The hoisting rope of an 80 kg lifting arm turns downward over a sheave inside the arm's tip. This part is the sheave's axle.

What it meets: a box tube, 150 mm wide outside, give or take 1.2 mm as delivered, with 5 mm walls and a reamed 17 mm hole through both; two ball bearings of 17 mm bore and 10 mm width, centred 7 mm either side of the tube's middle; and loose spacers that fill the rest.

What it carries: 2.0 kN across its length when the hoist pulls at its limit.

How it is used: pushed in from one side by hand, secured without tools inside the tube, and taken out again when the bearings are changed. Coolant mist reaches its ends. Annual need: 150.

Loaded near its middle and held in two walls, the pin is a short beam. Each bearing passes on 1.0 kN, 65.5 mm from a wall's centre, so the bending moment is 65.5 N m. At 17 mm diameter that is 136 MPa, which C45 bears. The bearings' bore and the strength agree, and the pin needs no thicker part.

It is turned from bar to 16.964 mm, and 8 µm of zinc all round bring it to 16.98 mm. A bearing's bore may be 0.008 mm under 17 mm, so the finished pin still slides through holes and bearings by hand. A head of 24 mm, 4 mm thick, stops it on one side. On the other, a groove of 12 mm diameter and 1.5 mm width takes a clip that is pushed on from outside.

The groove begins 151.2 mm from the head, so the clip also goes on when the tube is at its widest. On the narrowest tube the pin has about 2.5 mm of end play, which does no harm. It is zinc plated.

CAD program (FreeCAD, mm):

```python
"""Sheave pin."""

import FreeCAD as App
import Part
from FreeCAD import Vector

SEAT_PLAY = 0.02
OUTER_W = 150
SHEAVE_BEARING = (17, 35, 10)  # 6003
PIN_HEAD_D = 24
PIN_HEAD_H = 4
PIN_TAIL = 4
TUBE_PLAY = 1.2  # the box section's width strays so far, EN 10219
CIRCLIP_GROOVE, CIRCLIP_SLOT = 12, 1.5  # DIN 6799 12


def half_section(*corners):
    """The face of a turned piece. A corner is (diameter, z)."""
    points = [Vector(d / 2, 0, z) for d, z in corners]
    return Part.Face(Part.makePolygon(points + points[:1]))


d, groove = SHEAVE_BEARING[0] - SEAT_PLAY, OUTER_W + TUBE_PLAY
end = groove + CIRCLIP_SLOT + PIN_TAIL
# the head's and the tail's outer corners have 1 mm chamfers
section = half_section((0, -PIN_HEAD_H), (PIN_HEAD_D - 2, -PIN_HEAD_H), (PIN_HEAD_D, -PIN_HEAD_H + 1), (PIN_HEAD_D, 0), (d, 0),
                       (d, groove), (CIRCLIP_GROOVE, groove), (CIRCLIP_GROOVE, groove + CIRCLIP_SLOT),
                       (d, groove + CIRCLIP_SLOT), (d, end - 1), (d - 2, end), (0, end))
pin = section.revolve(Vector(0, 0, 0), Vector(0, 0, 1), 360)

result = pin
Part.show(result)
```
